- Stiffens the open front edge of a thin-walled incubator chamber, which a rubber gasket pushes inward.
- Datum: front edge and centre of the chamber mouth.
- The chamber is 0.8 mm stainless sheet, 371.6 x 386.6 mm outside, with R32.8 corners. The part is welded round it.
- The gasket's leg lies against the outside of the sheet and reaches 6 mm back from the edge. A fixed frame squeezes it from 4 to 3.2 mm all round: that is the load.
- M4 screw tips reach up to 10 mm back from the edge, on lines 205 mm left and right of centre.
- Insulation begins 32 mm back. Above and below there is room to 237 mm from centre.
- Dry side of the chamber, about 37 °C.
- One per incubator, 3,000 a year.

The gasket pushes on the sheet across its thickness, where 0.8 mm is weakest. A flat ring round the chamber meets the same push on edge. Its side bars have 2 x 15.5³/12 = about 620 mm⁴, against 6.5 x 0.8³/12 = 0.3 mm⁴ for the strip of sheet in front of them.

It is 2 mm stainless 304, stainless like the chamber, so the two weld without a mixed joint. The ring is flat, so laser cutting finishes its shape and no press tool is needed.

- **Opening 371.9 x 386.9 mm, R32.95.** That leaves 0.15 mm a side to slide it on and weld it.
- **Outside 403 x 435 mm, R48.** The side edges lie 201.5 mm from centre, 1.5 mm short of the M4 screws. Above and below nothing is so close, and the bars are 24 mm wide.
- **Position.** The ring sits 6.5 mm behind the front edge, just clear of the gasket's leg, so it supports the sheet close to the push.

The model, in CadQuery:

```python
"""Mouth flange. Welded round the chamber just behind the gasket, it holds the thin edge against the gasket's squeeze.

The origin is the centre of the ring's front face, 6.5 mm behind the chamber's front edge; z points to the rear."""

import cadquery as cq

SKIN = 0.8
WALL = 185
CHAMBER_HEIGHT = 385
CORNER = 32
FLANGE_SIZE = (403, 435)
FLANGE = 2


def pad(plane, width, height, corner, depth):
    """A rounded rectangle on a plane, extruded."""
    return cq.Workplane(plane).rect(width, height).extrude(depth).edges("|Z").fillet(corner)


ROOT_GAP = 0.15

out = SKIN + ROOT_GAP
flange = pad("XY", *FLANGE_SIZE, CORNER + 16, FLANGE).cut(
    pad("XY", 2 * (WALL + out), CHAMBER_HEIGHT + 2 * out, CORNER + out, FLANGE)
)

result = flange
```
